- Sheet for the rotor core of a ten-pole servo motor. The core is 52 mm long and carries the magnets round its outside.
- Shaft: a knurled seat of 30.06 mm, onto which the sheets are pressed.
- Magnets: ten to a row, 36° apart. Their inner face has a radius of 31.05 mm, bond included; they are 4.2 mm thick in the middle and 1.7 mm at the edges. Neighbours leave 1.4 mm between them.
- The magnets must find their places without a jig while the adhesive sets.
- Two rows stand 3° apart; the press's nest turns the half stacks.
- The air gap outside is only 0.5 mm, so the outside must run true to the bore.
- Speed up to 3,000 rpm, peak torque 21.5 N m.
- 2,080,000 sheets a year.

The small air gap decides the tool: bore and outline are cut in one stroke of a compound die, so they can't shift against each other. The material is M400-50A, 0.5 mm thick, 104 sheets to a core.

The outside is 62 mm, which leaves 0.05 mm for the adhesive under each magnet. The 30 mm bore has 0.06 mm of interference on the knurl.

Ten ribs stand between the magnets and place them. Each is 1.2 mm wide, so a magnet stands 0.1 mm from the rib's flank on either side. They are 0.6 mm high, well below the magnets' 1.7 mm edges, so they guide the magnets without bridging them with steel. Their corners have 0.25 mm radii, half the sheet's thickness, which spares the die's edges. The radii at the roots reach under the magnets, though: with 0.05 mm of adhesive, a sharp inner edge can move less than 0.01 mm sideways before it rides up the radius and lifts the magnet into the air gap. The magnets must therefore be ordered with their two long inner edges rounded to at least 0.25 mm, which gives them the full 0.1 mm of play.

Both rows use the same sheet. The press nest holds the half stacks by these ribs to set the 3° between them.

CAD program (OpenSCAD, mm):

```openscad
// Rotor lamination.

$fn = 96;

SHEET = 0.5;
POLES = 10;
CORE_D = 62;
CORE_BORE = 30;
POLE_RIB_W = 1.2;
POLE_RIB_H = 0.6;

FILLET = SHEET / 2;

module rib() {
    offset(r = FILLET) offset(delta = -FILLET)
        square([2 * POLE_RIB_H, POLE_RIB_W], center = true);
}

module flat() {
    difference() {
        // rounds the inner corners at the feet of the ribs
        offset(r = -FILLET) offset(delta = FILLET) {
            circle(d = CORE_D, $fn = 360);
            for (i = [0 : POLES - 1])  // ribs that place the magnets
                rotate((i + 0.5) * 360 / POLES)
                    translate([CORE_D / 2, 0])
                        rib();
        }
        circle(d = CORE_BORE, $fn = 360);
    }
}

linear_extrude(height = SHEET)
    flat();
```
